Three motor leads, each 4 mm thick, pass from a motor's rear bracket up into its connector box. The joint must keep out coolant to IP67, and the leads must not chafe.

- Datum: the bracket's flat seat, z = 0, z up. The box's sealing face lies at z = 1.2 once its feet are screwed down, metal to metal.
- Room between the feet: 63 mm across the motor, 28 mm along it.
- Both walls have a slot, 30 mm across the motor by 14 mm along it, with round ends. Its centre is 1.5 mm forward of the room's centre.
- The box's floor is 3 mm thick. The bracket's wall below the seat is 7.2 mm thick at the slot's middle and 8.7 mm at its ends.
- About 105 °C, with oil and coolant.
- 6,000 a year.

Sealing and edge protection sit in the same place, so one moulding does both: a flat gasket with a collar through its middle. FKM stands the heat and the oil.

The plate is 1.5 mm thick and is squeezed to 1.2, a fifth. It measures 61 × 27 mm, which leaves the rubber some room to spread between the feet. The narrowest sealing land, in front of the slot, is 5 mm.

The collar fills the 30 × 14 mm slots with a 1.2 mm wall, leaving 27.6 × 11.6 mm for the leads. Upward it stands 0.5 mm above the box's floor. Downward it reaches 9.5 mm into the bracket. A depth of 7.5 mm would cover the inner edge at the slot's middle, but toward the ends the wall is thicker and the collar would stop 1.2 mm short. That would leave a bare metal edge, and two of the leads come in from beyond those ends, so dressing them toward the middle wouldn't be enough. At 9.5 mm, even if the squeeze takes 0.3 mm, the collar ends at least 0.5 mm past the edge all round, and the leads bear on rubber there. At the slot's middle it hangs 2.3 mm into the motor, still over 2 mm clear of the winding.

The model, in CadQuery:

```python
"""Box gasket. A gasket with the leads' grommet moulded on; z = 0 lies against the box."""

import cadquery as cq

GASKET_T, GASKET_GAP = 1.5, 1.2  # free, and squeezed when metal meets metal at the screws
LEAD_SLOT_Z, LEAD_SLOT = -209, (30, 14)
BOX_FOOT = (28, 82)
BOX_FOOT_Z = -210.5
BOX_FLOOR = 3
BOX_CHANNEL = 63
COLLAR_T, COLLAR_DEPTH = 1.2, 9.5  # the collar keeps the leads off the slots' edges; the bracket's wall is 8.7 thick at the slot's ends
BOX_GASKET = (BOX_FOOT[0] - 1, BOX_CHANNEL - 2)

collar_plane = cq.Workplane("XY", origin=(LEAD_SLOT_Z - BOX_FOOT_Z, 0, -GASKET_GAP - COLLAR_DEPTH))
collar_height = GASKET_GAP + COLLAR_DEPTH + BOX_FLOOR + 0.5

collar = collar_plane.slot2D(*LEAD_SLOT, angle=90).extrude(collar_height)
opening = collar_plane.slot2D(*[size - 2 * COLLAR_T for size in LEAD_SLOT], angle=90).extrude(collar_height)

gasket = (
    cq.Workplane("XY")
    .rect(*BOX_GASKET)
    .extrude(-GASKET_T)
    .edges("|Z")
    .fillet(1.5)
    .union(collar)
    .cut(opening)
)

result = gasket
```
